- Brings a status light from a circuit board to the outside of a gripper's round body.
- Radii are from the body's axis, along the hole. The light source faces outward at radius 21.3 mm.
- The board's edge ends at radius 23.0 mm, just below the hole's axis. The body's outer face is at about 27.4 mm.
- The hole through the wall is drilled in two sizes: 2.0 mm from outside down to radius 25.9 mm, then a 118° drill cone, then 1.6 mm to the inside.
- It goes in from outside after the board is in place, and must not be pushed inward by a finger or a pencil.
- No load otherwise; dry indoor use; 3,000 a year.

Clear PC carries the light and doesn't crack when poked. The stepped hole suggests the shape: a head 1.88 mm across that seats on the drill cone, and a shank of 1.48 mm. The cone stops it going inward, and 0.06 mm a side leaves room for a film of glue.

Length is the free choice. The shank ends at radius 23.4 mm, clear of the board's edge and 2.1 mm from the light source. The outer face stops at 26.9 mm, half a millimetre inside the wall, where fingers don't rub it. That makes it 3.5 mm long.

Both ends must be polished in the mould, so the gate sits on the side of the head and the mould parts under the head, away from the light's path. A cut gate leaves 0.1 to 0.2 mm standing, and beside a fully round head the hole leaves only 0.06 mm, so the stub would jam. That side of the head therefore has a flat 0.25 mm deep, and the gate is 0.5 mm wide: the stub's corners then reach at most 0.92 mm from the axis, within the head's own 0.94 mm. The flat runs on into the shank, 0.05 mm deep at the top and fading out before the end, so that no ledge holds the pipe in the mould. Three quarters of the cone's rim are left to stop the pipe.

The model, in CadQuery:

```python
"""Light pipe. Glued onto its cone seat, whose wide end lies on z = 0."""

import math
import cadquery as cq

LIGHT_D = 2.0
LIGHT_FACE_R = 26.9
GATE_FLAT = 0.25  # depth on the head's side: room for a gate's stub 0.2 high and 0.5 wide
LIGHT_SEAT_R, LIGHT_END_R, LIGHT_HOLE_D, LIGHT_PLAY, DRILL_POINT = 25.9, 23.4, 1.6, 0.12, 118

head, shank, face_z, end_z = (LIGHT_D - LIGHT_PLAY) / 2, (LIGHT_HOLE_D - LIGHT_PLAY) / 2, LIGHT_FACE_R - LIGHT_SEAT_R, LIGHT_END_R - LIGHT_SEAT_R
on_seat = lambda r: (r, (r - LIGHT_D / 2) / math.tan(math.radians(DRILL_POINT / 2)))
pipe = (
    cq.Workplane("XZ")
    .polyline([(0, end_z), (shank - 0.06, end_z), on_seat(shank), on_seat(head), (head, face_z), (0, face_z)])
    .close()
    .revolve(360, (0, 0), (0, 1))
)
# the gate's flat, straight through so that the mould opens
gate = (
    cq.Workplane("XY")
    .box(LIGHT_D, LIGHT_D, 3 * LIGHT_D, centered=(False, True, True))
    .translate((GATE_FLAT - head - LIGHT_D, 0, 0))
)

result = pipe.cut(gate)
```
